On each motor pod of a spraying drone, a speed controller sits on a flat deck and needs a lid against spray and knocks. Distances are in mm from the rotor axis, x outward along the arm, and up from the deck. The deck ends at x = -138 and slopes down from there. The potted controller fills x = -137 to -87 and y = ±24, and is 11 high; three capacitors on it, within y = ±12.5, reach 22.3. At its body end a lamp, 38 wide and reaching from 1 to 18.5 up, has to be seen from the frame.

Seven leads, up to 6 mm thick, leave the other end side by side between y = -24 and 15.5. They pass under a spinning ring of 75 mm radius and 2.5 mm wall, whose underside is 10 above the deck, and must never rise into it. M3 threads are at x = -131 and -103, y = ±30.5. Yearly quantity: 2,400.

What decides the shape is the spinning ring. A plain box would leave the leads loose just where they could lift into it, so the lid runs on as a flat duct to x = -70. That is 5 mm in under the ring's edge at y = 0, but only 1 mm at the outermost lead, which leaves the duct 1.6 mm short of the ring's inner edge. A 6 mm lead can't climb the 4 mm to the ring in that length. The duct is 6 mm high inside with a 2 mm roof, so its top is 8 mm above the deck and clears the ring by 2 mm.

I mould it in glass-filled nylon, with 2 mm walls. The box is 60 × 54 mm and leaves about 2 mm over the controller. Its body end has a notch for the lamp. The last 4 mm of the box hang over the deck's slope, so beside the lamp a gap 2.5 to 5 mm high stays open below. Spray can get in there, and run out again; the controller is potted and bears it. Notch and duct have sides that lean 3.5°, because the mould's halves shut on each other there and would scrape on upright faces. Four ears 2.5 mm thick, at the foot of the box's sides, take the M3 screws. Low ribs on the roof form a grid. Corners inside the box are rounded with half the wall, those at the feet of ribs, ears and duct with a quarter of it, and the gate is at the duct's free end.

The part in build123d (millimetres):

```python
"""Controller cover. z counts from the arm tube's axis, so the deck lies at z = 34."""

import math
from build123d import *

def sin(degrees):
    return math.sin(math.radians(degrees))


def tan(degrees):
    return math.tan(math.radians(degrees))


POD_DECK = 34
CLAMP_XS = (-131, -103, -75)
CLAMP_Y = 30.5
ESC_X, ESC_W, ESC_TOP, ESC_WALL, LEAD_D = (-142, -82), 54, 62, 2, 6
LEAD_Z = POD_DECK + LEAD_D / 2
DUCT_END = -70
DUCT_Y = (-24.2, 15.7)
SHUT_OFF = 3.5  # the lean of notches and open edges, where the mould's halves shut on each other
CUT = Mode.SUBTRACT
CLEAR = {3: 3.4, 4: 4.5, 5: 5.5, 6: 6.6, 8: 9}
UP = (0, 0, 1)


def outline(points, plane=Plane.XY):
    """A sketch through points (u, v) or (u, v, corner radius)."""
    corners = []
    for a, b, c in zip(points[-1:] + points, points, points[1:] + points[:1]):
        here, radius = Vector(*b[:2]), b[2] if len(b) > 2 else 0
        back, ahead = ((Vector(*p[:2]) - here).normalized() for p in (a, c))
        half = back.get_angle(ahead) / 2
        corners.append([here + back * (radius / tan(half)), here + (back + ahead).normalized() * (radius / sin(half) - radius), here + ahead * (radius / tan(half))] if radius else [here])
    edges = []
    for corner, following in zip(corners, corners[1:] + corners[:1]):
        if len(corner) == 3:
            edges.append(Edge.make_three_point_arc(*corner))
        if (following[0] - corner[-1]).length > 1e-6:
            edges.append(Edge.make_line(corner[-1], following[0]))
    face = Face(Wire(edges))
    return plane * (face if face.normal_at().Z > 0 else -face)


def box_points(u0, u1, v0, v1, radius=0):
    return [(u0, v0, radius), (u1, v0, radius), (u1, v1, radius), (u0, v1, radius)]


def both_sides(half):
    """A closed outline from its half on +x."""
    return half + [(-p[0], *p[1:]) for p in reversed(half)]


def grown(points, by):
    """A polygon with all its sides moved outward."""
    corners = [Vector(*p[:2]) for p in points]
    sense = math.copysign(1, sum(a.cross(b).Z for a, b in zip(corners, corners[1:] + corners[:1])))
    normals = [(b - a).normalized().cross(Vector(0, 0, sense)) for a, b in zip(corners, corners[1:] + corners[:1])]
    return [tuple(p + (m + n) * (by / (1 + m.dot(n))))[:2] for p, m, n in zip(corners, normals[-1:] + normals, normals)]


def faceted(plan, levels, grow=0):
    """A body with flat facets: its plan, grown by some amount at each level (z, amount). grow moves its sides and keeps the levels."""
    rings = [[(x, y, z) for x, y in grown(plan, by + grow)] for z, by in levels]
    sides = [[low[k - 1], low[k], high[k], high[k - 1]] for low, high in zip(rings, rings[1:]) for k in range(len(plan))]
    body = Solid(Shell([Face(Wire.make_polygon(p)) for p in (rings[0], rings[-1], *sides)]))
    return body.fix()


def rib(start, end, tip, z_tip, z_root, draft=2):
    """A drafted rib between two points of the plan."""
    a, b = Vector(*start), Vector(*end)
    side = (b - a).normalized().cross(Vector(UP)) * (tip / 2)
    return faceted([tuple(p) for p in (a - side, b - side, b + side, a + side)], [(z_tip, 0), (z_root, abs(z_root - z_tip) * tan(draft))])


def creases(solid, least=2):
    """The edges at which two faces meet at an angle, each with the normals of both."""
    normals = {}
    for face in solid.faces():
        for edge in face.edges():
            if edge.length > 1e-4:
                normals.setdefault(edge, []).append(face.normal_at(edge @ 0.5))
    return {edge: pair for edge, pair in normals.items() if len(pair) == 2 and pair[0].get_angle(pair[1]) > least}


def inside_corners(solid, least=35):
    """The creases that are hollow."""
    return ShapeList(edge for edge, (a, b) in creases(solid, least).items() if solid.is_inside(edge @ 0.5 + (a - b).normalized() * 0.05))


def rounded_room(room, wall):
    """The room behind a faceted wall, its corners rounded with half the wall."""
    return room(1.5 * wall).offset_3d([], wall / 2, kind=Kind.ARC)


CLAMP_SCREWS = [(x, y) for x in CLAMP_XS for y in (-CLAMP_Y, CLAMP_Y)]
ESC_SCREWS = CLAMP_SCREWS[:4]
ESC_PLAN = [p[:2] for p in box_points(*ESC_X, -ESC_W / 2, ESC_W / 2)]


def esc_body(inset):
    return faceted(ESC_PLAN, [(POD_DECK - (inset > 0), 0), (ESC_TOP - 7 - inset * 0.4, -1), (ESC_TOP - 1.5 - inset, -5.5 + inset * 0.6)], -inset)


def esc_duct(end, grow=0):
    low, top = POD_DECK - (grow < ESC_WALL), POD_DECK + LEAD_D + grow
    left, right = ([(y + side * (grow + (LEAD_Z - z) * tan(SHUT_OFF)), z, r) for z, r in ((low, 0), (top, ESC_WALL / 2))] for side, y in zip((-1, 1), DUCT_Y))
    return Solid.extrude(outline(left + right[::-1], Plane.YZ.offset(ESC_X[1] - 4)), (end - ESC_X[1] + 4, 0, 0))


def esc_notches(length):
    """For the lamp, and for the leads."""
    half, low, top = 19.5, POD_DECK - 1, POD_DECK + 19
    lamp = outline(both_sides([(half + (top - low) * tan(SHUT_OFF), low), (half, top, 2)]), Plane.YZ.offset(ESC_X[0] + 4))
    return [Solid.extrude(lamp, (-length, 0, 0)), esc_duct(DUCT_END + length)]


with BuildPart() as cover:
    add([esc_body(0), esc_duct(DUCT_END, ESC_WALL)])
    add([faceted([p[:2] for p in box_points(x - 5, x + 5, -CLAMP_Y - 4, CLAMP_Y + 4)], [(POD_DECK, 0), (POD_DECK + 2.5, -0.1)]) for x in CLAMP_XS[:2]])
    add([rib((x, -19), (x, 19), 1.6, ESC_TOP, ESC_TOP - 2.5, 4) for x in range(ESC_X[0] + 12, ESC_X[1] - 8, 9)])
    add([rib((ESC_X[0] + 8, y), (ESC_X[1] - 8, y), 1.6, ESC_TOP, ESC_TOP - 2.5, 4) for y in (-7, 7)])
    fillet(inside_corners(cover.part), ESC_WALL / 4)
    add(rounded_room(esc_body, ESC_WALL), mode=CUT)
    add(esc_notches(5), mode=CUT)
    with Locations(ESC_SCREWS):
        Hole(CLEAR[3] / 2)

result = cover.part
```
